The mast of our serving robot has four corner columns, and this is one of them. Their centres form a 110 mm square. Each stands on a steel foot plate, which has a 6 mm hole under the middle of each column, and ends under a steel shoulder plate 599.6 mm higher. A waist plate, 400 mm above the foot, surrounds all four and will be cut to suit your section. Thin steel sheets carrying circuit boards are fixed across the two rear columns and need a flat to lie on.

Worst loads on one column are 400 N along its length, from the loaded tray and a push on the figure together, and 18 N sideways between foot and waist. The mast is never taken apart. It stands inside the robot's shell, where drips are possible. 480 a year.

Since the mast stays together for life, I make it a weldment, and the column becomes a length of square mild steel tube sawn to 599.6 mm. Square tube gives the board sheets a flat face, which round tube would not. The finished mast is coated as one piece.

The section is 19.05 mm square with a 1.5 mm wall. Sideways load bends it with 18 N x 200 mm = 3.6 N m, or 7 MPa on 520 mm³. The 400 N along it adds 4 MPa on 100 mm². Strength would allow much less, but a thinner wall is easily burnt through when it is welded to thick plates.

There are no holes or notches. The foot plate's 6 mm hole lets hot air out of the tube during welding, and water out after that. The saw cut sets the mast's height, so all four are cut to the same stop.

The part in CadQuery (millimetres):

```python
"""Upright."""

import cadquery as cq

THICK_PLATE = 6.35
PLATE = 4.76
SHOULDER_Z = 995
MAST_Z = 370
MAST_LOW = MAST_Z + PLATE
UPRIGHT = 19.05
UPRIGHT_WALL = 1.5
BAR_D = 28.575
SHOULDER_TOP = SHOULDER_Z - BAR_D / 2
MAST_TOP = SHOULDER_TOP - THICK_PLATE
LENGTH = MAST_TOP - MAST_LOW
BORE = UPRIGHT - 2 * UPRIGHT_WALL

bore = cq.Workplane("XY").rect(BORE, BORE).extrude(LENGTH).edges("|Z").fillet(UPRIGHT_WALL)

upright = (
    cq.Workplane("XY")
    .rect(UPRIGHT, UPRIGHT)
    .extrude(LENGTH)
    .edges("|Z")
    .fillet(2 * UPRIGHT_WALL)
    .cut(bore)
)

result = upright
```
